A greased rubber lip seals the turning seam of a robot joint against dust and splashes (IP54). It must not rub on the painted aluminium housing. Design the piece it runs on; it has to go in by hand, without screws, and must not turn with the lip.

Datum is the housing's mouth, z going in:
- Housing: outside 150, bore 142. Groove 143.2 across from z 1.1 to 3.1. One notch, 6 wide and 3.1 deep, reaches radius 72.8.
- Rubber lip: radius 74 to 75, free end at z −0.7, to be pressed back by 0.3. Behind it the rubber steps in to radius 73 at z −2.2.
- The output's waist, 120 across, turns inside. The gear fills the bore from z 13.

The joint turns at 120°/s. Quantity: 6,000 a year.

The lip slides at 2.09 rad/s × 74.5 mm = 0.16 m/s on a greased face. Acetal slides well, doesn't rust and is springy enough to snap in, and moulding gives bead and tab at no extra work.

A 1 mm flange rests on the mouth, so its face lies at z −1 and presses the lip back by 0.3 mm. It is 149.8 mm across, just inside the housing's outline. A shoulder 0.9 mm high and 147.9 mm across stands inside the lip and keeps it centred.

The neck fits the 142 mm bore. Behind it a bead 143 mm across snaps into the groove; passing the bore squeezes it by only 0.7%, and a taper leads it in. The tab is 5.8 mm wide, 0.1 mm clear on each side of the notch, and stops the ring from turning. The 138 mm bore stays 9 mm clear of the waist.

The part in FreeCAD (millimetres):

```python
"""Large wear ring. z = 0 is the face that the lip runs on, 1 mm outside the housing's mouth; z goes in."""

import FreeCAD as App
import Part
from FreeCAD import Vector

BAND_T, WEAR_T, BAND_SEAT = 2, 1, 0.9
CATCH = 0.6
CATCH_Z = 1.1
TAB_W, TAB_OUT, TAB_H = 6, 1.8, 3.1  # notch in a housing's mouth for the wear ring's tab

radius = 75
gear_r = 71
lip_r = radius - BAND_T / 2


def turned(profile):
    points = [Vector(-r, 0, z) for r, z in profile]
    face = Part.Face(Part.makePolygon(points + points[:1]))
    return face.revolve(Vector(0, 0, 0), Vector(0, 0, 1), 360)


def wear_ring_profile():
    lip, bore, neck, bead = lip_r - 0.05, gear_r - 2, gear_r, gear_r + CATCH - 0.1
    return [(bore, -BAND_SEAT), (lip, -BAND_SEAT), (lip, 0), (radius - 0.1, 0), (radius - 0.1, WEAR_T), (neck, WEAR_T), (neck, WEAR_T + CATCH_Z + 0.1),
            (bead, WEAR_T + CATCH_Z + 0.1), (bead, WEAR_T + CATCH_Z + 0.8), (neck - 0.2, WEAR_T + 3), (bore, WEAR_T + 3)]


# the tab that keeps it from turning in the housing
tab_l, tab_w = 2 * TAB_OUT - 0.2, TAB_W - 0.2
tab = Part.makeBox(tab_l, tab_w, TAB_H - 0.4, Vector(gear_r - tab_l / 2, -tab_w / 2, WEAR_T))
tab = tab.makeFillet(0.9, [e for e in tab.Edges if e.BoundBox.ZLength > 1])

wear_ring = turned(wear_ring_profile()).fuse(tab).removeSplitter()

result = wear_ring
Part.show(result)
```
